Please design the cross member for the floor of a cargo basket. Six go into each basket, so 72,000 a year.

It is welded between two parallel frame tubes whose facing sides are 504 mm apart. The frame tubes are 20 mm deep. A mesh floor lies across frame and cross members alike, and a rail passes under some of them at the level of the frame's underside, so both faces must be flush.

The members stand 203 mm apart. Each carries 371 N of cargo, spread along its length. At one and a half times that it must not yield.

The basket lives outdoors in rain and road salt, and is powder coated after welding. When empty it can be folded up, and the members then stand on end.

Flush top and bottom means 20 mm deep, so I use 20 mm square tube with a 1.2 mm wall, in mild steel S235. As a simple beam it sees 371 x 0.504/8 = 23 N m. Its section modulus is 0.50 cm³, which makes 47 MPa, far below yield even at one and a half times the load.

It is sawn square to 504 mm and butts on the frame tubes. The welds close both ends, so the tube needs an outlet. One wall has a 5 mm hole 10 mm from each end. The holes vent hot gas during welding and let water out afterwards. They go through one wall only, so the member can be turned with them facing down, or sideways where a rail covers its underside. Facing sideways, a hole's lower edge is 6.3 mm above the bore's floor, and water up to that depth stays in until the basket is folded up. It then runs out through the lower hole, all but the last 7.5 mm at the end. That is too much salt water for a bore without paint, so the holes must move 4 mm off the middle of their wall, and lie towards the underside where they face sideways. That leaves 10 - 4 - 2.5 - 1.2 = 2.3 mm. Facing down, they drain as before. The model still has them in the middle.

The model, in CadQuery:

```python
"""Rib."""

import cadquery as cq

WIDTH = 544
TUBE = 20
TUBE_CORNER = 2.5
TUBE_WALL = 1.2
RIB_L = WIDTH - 2 * TUBE
DRAIN, DRAIN_AT = 5, 10  # at both ends: vents for welding, drains on the road
SIDES = (-1, 1)
RIB_DRAINS = [s * (RIB_L / 2 - DRAIN_AT) for s in SIDES]


def square_tube(length, size=TUBE, wall=TUBE_WALL, corner=TUBE_CORNER):
    """A length of tube along z."""
    bore = size - 2 * wall
    outer = cq.Workplane("XY").box(size, size, length).edges("|Z").fillet(corner)
    inner = cq.Workplane("XY").box(bore, bore, length).edges("|Z").fillet(corner - wall)
    return outer.cut(inner)


rib = (
    square_tube(RIB_L)
    .copyWorkplane(cq.Workplane("XZ", origin=(0, TUBE / 2, 0)))
    .pushPoints([(0, z) for z in RIB_DRAINS])
    .circle(DRAIN / 2)
    .cutBlind(TUBE_WALL)
)

result = rib
```
